- Carries a tow tractor's electrical units, wired on the bench, and cools both motor drives.
- Datum: floor, centre line; y left, z up (mm). Lies on a steel bulkhead with M6 threads at y = ±128, z = 387, 630 and 895.
- Room: deck at z = 345; tower walls at y = ±151 at z = 905.
- Screw patterns, width × height, about (y, z):
  - M5: inverter 126 × 184 (-55, 520); contactor 84 high (56, 545); fuse 84 high (56, 445).
  - M4: fuse box 164 high (113, 485); steering drive 66 × 114 (74, 690); relay 104 high (-102, 700); converter 104 high (-27, 700); radio 84 high (92, 830); board cover 110 × 130 (-38, 832).
  - M3: board, three columns 70 apart, 90 high (-38, 832).
- Inverter heat: about 60 W.
- Humid air, vibration. 60 a year.

Heat decides the material. The inverter's 60 W must spread beyond its own footprint, and aluminium conducts it two to three times as well as steel. The plate is 5052, 6 mm thick, and passes the heat on to the bulkhead behind it.

The thickness also serves the screws: 6 mm gives an M5 thread more than its own diameter, so the units need no nuts behind the plate. That matters because the back lies flat on the bulkhead. There are 8 threads of M5, 16 of M4 and 6 of M3, all cut through.

The plate is 280 × 530 mm, from z = 375 to 905. It keeps 30 mm to the deck for cables and 11 mm to the tower's walls at the top, so it can be put in fully wired. Six 6.6 mm holes hold it. It is flat, laser cut and tapped, with 8 mm corner radii, and stays uncoated for good thermal contact.

The model, in FreeCAD:

```python
"""Electrical plate."""

import FreeCAD as App
import Part
from FreeCAD import Vector

FORE = Vector(1, 0, 0)
SIDES = (1, -1)  # left, right
CLEAR = {3: 3.4, 4: 4.5, 5: 5.5, 6: 6.6, 8: 9, 10: 11, 12: 13.5}  # clearance holes, ISO 273
bulkhead_t = 6
tower_x = 503
panel_y, panel_z, panel_t = 140, (375, 905), 6
units = {"inverter": (-55, 520, 150, 170, 62, 5), "contactor": (56, 545, 56, 70, 60, 5), "fuse": (56, 445, 40, 70, 26, 5), "fuse box": (113, 485, 46, 150, 26, 4), "steering drive": (74, 690, 90, 100, 38, 4),
         "relay": (-102, 700, 68, 90, 85, 4), "converter": (-27, 700, 66, 90, 28, 4), "radio": (92, 830, 70, 70, 26, 4)}
board_at, board_size, board_inset = (-38, 832), (150, 100), 5
lid_rim = 8


def moved(place, spots):
    return [(place[0] + y, place[1] + z) for y, z in spots]


panel_x = tower_x + bulkhead_t

# Places on the plate are (y, z)
panel_screws = [(s * (panel_y - 12), z) for z in (panel_z[0] + 12, 630, panel_z[1] - 10) for s in SIDES]
board_holes = [(s * (board_size[0] / 2 - board_inset), t * (board_size[1] / 2 - board_inset)) for s in (1, 0, -1) for t in SIDES]
lid_screws = [(s * 55, t * (board_size[1] / 2 + lid_rim + 7)) for s in SIDES for t in SIDES]


def unit_holes(name):
    """The screws through the two feet of a unit on the electrical plate."""
    width, height = units[name][2:4]
    return [(y, s * (height / 2 + 7)) for s in SIDES for y in ((0,) if width < 80 else (12 - width / 2, width / 2 - 12))]


unit_screws = {d: [spot for name in units if units[name][5] == d for spot in moved(units[name][:2], unit_holes(name))] for d in (4, 5)}


def holes(spots, d):
    return [Part.makeCylinder(d / 2, panel_t, Vector(panel_x, y, z), FORE) for y, z in spots]


plate = Part.makeBox(panel_t, 2 * panel_y, panel_z[1] - panel_z[0], Vector(panel_x, -panel_y, panel_z[0]))
plate = plate.makeFillet(8, [e for e in plate.Edges if abs(e.Length - panel_t) < 1e-6])

cutters = holes(panel_screws, CLEAR[6])
for d, spots in unit_screws.items():
    cutters += holes(spots, d)
cutters += holes(moved(board_at, board_holes), 3)
cutters += holes(moved(board_at, lid_screws), 4)

result = plate.cut(cutters)
Part.show(result)
```
